Flat lugs, 3 mm thick with an ear that is 31 mm wide at the screw and narrows to 24 mm at its end, are clamped to the outside of a robot's deck rail by single M6 button screws. Design what goes under each screw's head: it should spread the clamp over the ear and leave nothing sharp for people who brush past in a narrow path. At one of the four places a handle, also 3 mm thick with an eye 22 mm across, lies on top of the lug. Screws of 16 and 20 mm are in stock. The nut's thread lies 0.5 to 8.2 mm below the rail's face, and the slot's floor is 9 mm deep. The rail's face is 30 mm high, with the screw at its middle; a fender reaches 32 mm out from it, and we stay inside that. 200 a year.

A plain round disc does both jobs. At 28 mm it covers the 22 mm eye and stays within the 30 mm rail. Of the ear, 31 mm wide at the screw, it leaves 1.5 mm bare on each side; the lug's own edge shows there, and has to be deburred.

The stock screws settle the thickness. With 6 mm, the 16 mm screw reaches 16 − 3 − 6 = 7 mm below the rail's face, and the 20 mm screw, with the handle added, 20 − 6 − 6 = 8 mm. Both use most of the nut's thread and neither meets the slot's floor. A disc 1 mm thinner would bring the longer one to within 0.1 mm of the floor.

The outer edge has a 1.5 mm bevel, for sleeves and hands. The bore is 6.6 mm. With the head on top, the thickest stack stands about 15 mm proud.

Turned from 6061-T6 bar and anodised.

The part in FreeCAD (millimetres):

```python
"""Brace rose."""

import FreeCAD as App
import Part
from FreeCAD import Vector

CLEAR = {3: 3.4, 4: 4.5, 5: 5.5, 6: 6.6, 8: 9, 10: 11}
LEAD_IN = 0.4
ROSE_D = 28
ROSE_T = 6


def circles(shape):
    return [e for e in shape.Edges if isinstance(e.Curve, Part.Circle)]


rose = Part.makeCylinder(ROSE_D / 2, ROSE_T)
bore = Part.makeCylinder(CLEAR[6] / 2, ROSE_T + 2, Vector(0, 0, -1))
rose = rose.cut(bore)

# Broad chamfer around the top rim
top_rim = [e for e in circles(rose)
           if e.Curve.Radius > ROSE_D / 4 and e.Curve.Center.z > ROSE_T / 2]
rose = rose.makeChamfer(1.5, top_rim)

# Lead-in on the bottom rim and both ends of the bore
square_edges = [e for e in circles(rose)
                if e.Curve.Radius < ROSE_D / 4 or e.Curve.Center.z < 0.01]
rose = rose.makeChamfer(LEAD_IN, square_edges)

result = rose
Part.show(result)
```
